In a brush drive, two gears that must be linked lie in different planes. Design the gear between them. Datum: the gearbox's mounting face, z into the box.
- It turns on a fixed 2 mm steel pin, between a boss at z 6.6 and the lid at z 15.
- Driver: 13 teeth, profile shift +0.3, 14.4 mm away, teeth from z 6.0 to 10.5.
- Driven gear: 30 teeth, no shift, 19.3 mm away, teeth from z 10.8 to 14.7.
- All teeth: module 0.6, 20°. Centre distances include 0.1 mm for moulding errors.
- The driven gear needs 0.04 N m at 1,250 rpm, and 0.075 N m at its peak.
- Free radius round the pin: 12 mm.
- Closed box, greased once; 50,000 pieces a year.

The centre distance to the driven gear fixes the teeth: 19.2 / 0.3 − 30 = 34. At 14.4 mm the same 34 teeth also suit the shifted driver, so the idler needs no shift of its own.

Since its neighbours lie one above the other, I make it a single gear 8 mm wide, from z 6.7 to 14.7. The lower half is driven over 3.8 mm and the upper half drives over 3.9 mm. Two joined gears would do no more.

Peak load is 0.075 N m / 9 mm = 8.3 N, about 10 MPa at the tooth root, which is easy for moulded acetal. Acetal also runs on the steel pin without a bush, in a 2.15 mm bore.

A solid disc this thick would shrink unevenly. Both faces are therefore recessed by 3 mm, which leaves a 2 mm web in the middle and a rim of about 1.75 mm under the teeth.

The part in build123d (millimetres):

```python
"""Idler gear. The origin is on the pin's axis, in the gear's lower face, which lies at z 6.7 in the gearbox."""

import math
from build123d import *

DRAFT = 0.7
PIN_DRAFT = 0.55
PILOT = 2.4
SIDES = (-1, 1)  # the two flanks of a tooth


def sin(angle):
    return math.sin(math.radians(angle))


def cos(angle):
    return math.cos(math.radians(angle))


def lean(height, angle=DRAFT):
    return height * math.tan(math.radians(angle))


def polar(radius, angle, at=(0, 0)):
    return at[0] + radius * cos(angle), at[1] + radius * sin(angle)


MODULE = 0.6
BACKLASH = 0.06
IDLER_TEETH = 34


def outline(corners):
    """A polygon; a third number rounds that corner."""
    with BuildSketch() as sketch:
        points = [corner[:2] for corner in corners]
        area = sum(a[0] * b[1] - b[0] * a[1] for a, b in zip(points, points[1:] + points[:1]))
        Polygon(*(points if area > 0 else points[::-1]), align=None)
        for x, y, radius in (corner for corner in corners if len(corner) > 2 and corner[2]):
            fillet(sketch.vertices().sort_by_distance((x, y, 0))[0], radius)
    return sketch.sketch


def turned(profile, at=(0, 0), start=0, sweep=360):
    """A profile of (radius, z) revolved about an upright axis."""
    with BuildPart() as part:
        with BuildSketch(Plane.XZ.rotated((0, 0, start))):
            add(outline(profile))
        revolve(axis=Axis.Z, revolution_arc=sweep)
    return Pos(*at) * part.part


def pilot(x, y, z0, z1, diameter=PILOT, angle=PIN_DRAFT):
    """A hole from z0 to z1 with a lead-in at its mouth."""
    way = math.copysign(0.3, z1 - z0)
    return turned([(0, z0), (diameter / 2 + 0.3, z0), (diameter / 2, z0 + way), (diameter / 2 - lean(abs(z1 - z0 - way), angle), z1), (0, z1)], (x, y))


def bore(x, y, z0, z1, diameter):
    return pilot(x, y, z0, z1, diameter, 0)


def cut(*solids):
    add(list(solids), mode=Mode.SUBTRACT)


def gear(teeth, shift=0.0, gap_first=False):
    """Involute teeth of 20 degrees; a tooth, or a gap, points along +x."""
    pitch = MODULE * teeth / 2
    base, tip, root = pitch * cos(20), pitch + MODULE * (1 + shift), pitch - MODULE * (1.25 - shift)
    involute = lambda angle: math.tan(angle) - angle
    thick = MODULE * (math.pi / 2 + 2 * shift * math.tan(math.radians(20))) - BACKLASH
    half = lambda r: math.degrees(thick / (2 * pitch) + involute(math.radians(20)) - involute(math.acos(min(base / r, 1))))
    start = max(base, root)
    radii, step = (start, (start + tip) / 2, tip), 360 / teeth
    with BuildLine(mode=Mode.PRIVATE) as tooth:
        for side in SIDES:
            ThreePointArc(*[polar(r, side * half(r)) for r in radii])
            if start > root:
                Line(polar(root, side * half(start)), polar(start, side * half(start)))
        Line(polar(tip, -half(tip)), polar(tip, half(tip)))
        Line(polar(root, half(start)), polar(root, step - half(start)))
    with BuildSketch() as sketch:
        make_face([edge.rotate(Axis.Z, step * (k + 0.5 * gap_first)) for k in range(teeth) for edge in tooth.edges()])
    return sketch.sketch


def web_recess(z0, z1, inner, outer):
    return turned([(inner, z0), (inner + 0.2, z1), (outer - 0.2, z1), (outer, z0)])


with BuildPart() as idler:
    extrude(gear(IDLER_TEETH, 0, True), 8)
    cut(web_recess(0, 3, 2.8, 7.7), web_recess(8, 5, 2.8, 7.7), bore(0, 0, 0, 8, 2.15))

result = idler.part
```
